This belt wheel sits on a 400 W servo, at two joints of a robot arm. The belts are HTD 5M, 10 mm wide. One drives a 40-tooth wheel at a reduction of 4:3, the other a 30-tooth wheel at 1:1. Both belts run from 16 to 26 mm past the shoulder on the motor's shaft.

The shaft is 14 in diameter with a 5 mm key, ends 26 past the shoulder and has an M5 thread in its end; a washer 52 across goes under that screw. Torque peaks at 3.8 N m, with constant reversing at up to 3,200 rpm. Low inertia helps, as the motor is small. With two in each arm, 400 a year are needed.

Both ratios give 30 teeth, so one wheel serves both places. It is turned from 6061-T6, which keeps its inertia low, then broached and grooved on the mill, and anodised against wear by the belt.

The belt pulls with 3.8 / 0.0239 ≈ 160 N. The key's side sees 3.8 / 0.007 ≈ 540 N over roughly 22 × 2 mm, about 12 MPa, which aluminium takes easily.

From the shoulder come a hub of 24 diameter and 13 long, a flange of 52 and 2 thick, and 12 mm of teeth, so the belt has 1 to spare on each side. Only the inner flange is part of the wheel. The outer end stays open for the cutter and for slipping the belt on, and the washer closes it. At 27 the wheel is 1 longer than the shaft, so the end screw clamps it.

CAD program (CadQuery, mm):

```python
"""Pulley."""

import math
import cadquery as cq

KEYS = {14: (5, 9.3), 19: (6, 12.3), 22: (6, 13.8)}  # DIN 6885, by shaft: width, and the hub's keyway from the axis
LEAD_IN = 0.5


def polar(r, angle):
    return r * math.cos(math.radians(angle)), r * math.sin(math.radians(angle))


SERVO_SHAFT = 14  # J4 and J5
BELT_PITCH = 5
PULLEY_TEETH = 30
GROOVE_DEPTH, GROOVE_R, GROOVE_FLARE, GROOVE_TIP = 2.2, 1.6, 6, 0.48  # HTD 5M, ISO 13050
PULLEY_D = PULLEY_TEETH * BELT_PITCH / math.pi - 1.14
PULLEY_HUB = 24
PULLEY_HUB_L = 13
PULLEY_FLANGE = 52
PULLEY_FLANGE_T = 2
PULLEY_W = 12


def belt_teeth(d, teeth, width):
    """The toothed rim of a pulley, with a groove on +X."""
    middle = cq.Vector(d / 2 - GROOVE_DEPTH + GROOVE_R, 0)
    foot = middle + cq.Vector(*polar(GROOVE_R, 90 + GROOVE_FLARE))
    mouth = foot + cq.Vector(*polar(GROOVE_DEPTH, GROOVE_FLARE))
    groove = (
        cq.Workplane("XY")
        .moveTo(foot.x, foot.y)
        .threePointArc((d / 2 - GROOVE_DEPTH, 0), (foot.x, -foot.y))
        .lineTo(mouth.x, -mouth.y)
        .lineTo(mouth.x, mouth.y)
        .close()
        .extrude(width)
        .val()
    )
    grooves = cq.Workplane("XY").polarArray(0, 0, 360, teeth).eachpoint(lambda loc: groove.moved(loc), True)
    return (
        cq.Workplane("XY")
        .circle(d / 2)
        .extrude(width)
        .cut(grooves)
        .edges("|Z")
        .filter(lambda e: math.hypot(e.Center().x, e.Center().y) > d / 2 - 0.01)
        .fillet(GROOVE_TIP)
    )


hub = PULLEY_HUB
hub_l = PULLEY_HUB_L

teeth_z = hub_l + PULLEY_FLANGE_T
key_w, key_to = KEYS[SERVO_SHAFT]

keyway = cq.Workplane("XY").box(key_to, key_w, teeth_z + PULLEY_W, centered=(False, True, False))

wheel = (
    cq.Workplane("XY")
    .circle(hub / 2)
    .extrude(hub_l)
    .faces(">Z")
    .workplane()
    .circle(PULLEY_FLANGE / 2)
    .extrude(PULLEY_FLANGE_T)
    .union(belt_teeth(PULLEY_D, PULLEY_TEETH, PULLEY_W).translate((0, 0, teeth_z)))
    .cut(cq.Workplane("XY").circle(SERVO_SHAFT / 2).extrude(teeth_z + PULLEY_W))
    .faces("<Z")
    .edges(cq.selectors.RadiusNthSelector(0))
    .chamfer(LEAD_IN)
    .cut(keyway)
)

result = wheel
```
